- Ties two upright posts in a robot's chest and gives the removable chest front a place to be screwed to.
- Datum: midpoint between the posts, on their front faces.
- Posts: 30 × 30 mm slotted aluminium section, centred 115 mm to each side. M5 slot nuts sit in the front slots, for M5 × 10 button screws.
- Chest front: a plastic rib with a flat seat 210 wide and 15 high presses on the front of this part. It has M4 threads 50 mm to each side, at mid-height, and its screws are driven from behind, between the posts.
- Load: half of a shell of about 1.2 kg.
- Twenty a year: one high in each chest and one low.

The posts' faces and the rib's seat are both flat and parallel, so a plain strip between them is enough. It is laser-cut from 3.04 mm aluminium sheet, with no bends.

The strip is 260 mm long, which brings its ends level with the posts' outer faces. It is 30 mm high, as wide as a post and twice the height of the rib's seat, so the rib bears fully even if it sits a little high or low. The corners have a 5 mm radius.

Two 5.5 mm holes at ±115 mm take the M5 screws, which reach about 6.5 mm into the slot nuts. Two 4.5 mm holes at ±50 mm take the M4 screws from behind. They lie 50 mm inside the posts' inner faces, so a driver reaches them. The play in all four holes lets the chest front be lined up before tightening.

The model, in build123d:

```python
"""Cross plate."""

from build123d import *

RIB_SCREW_X = (50, 80)
SHEET = 3.04
POST_X = 115
CROSS_PLATE = (260, 30)
CLEAR = {3: 3.4, 4: 4.5, 5: 5.5, 6: 6.6, 8: 9, 10: 11}  # ISO 273 clearance holes


def pair(x, y):
    return [(x, y), (-x, y)]


def holes(spots, diameter):
    """Cuts round holes in the open sketch."""
    with Locations(*spots):
        Circle(diameter / 2, mode=Mode.SUBTRACT)


with BuildPart() as plate:
    with BuildSketch():
        RectangleRounded(*CROSS_PLATE, 5)
        holes(pair(POST_X, 0), CLEAR[5])
        holes(pair(RIB_SCREW_X[0], 0), CLEAR[4])
    extrude(amount=SHEET)

result = plate.part
```
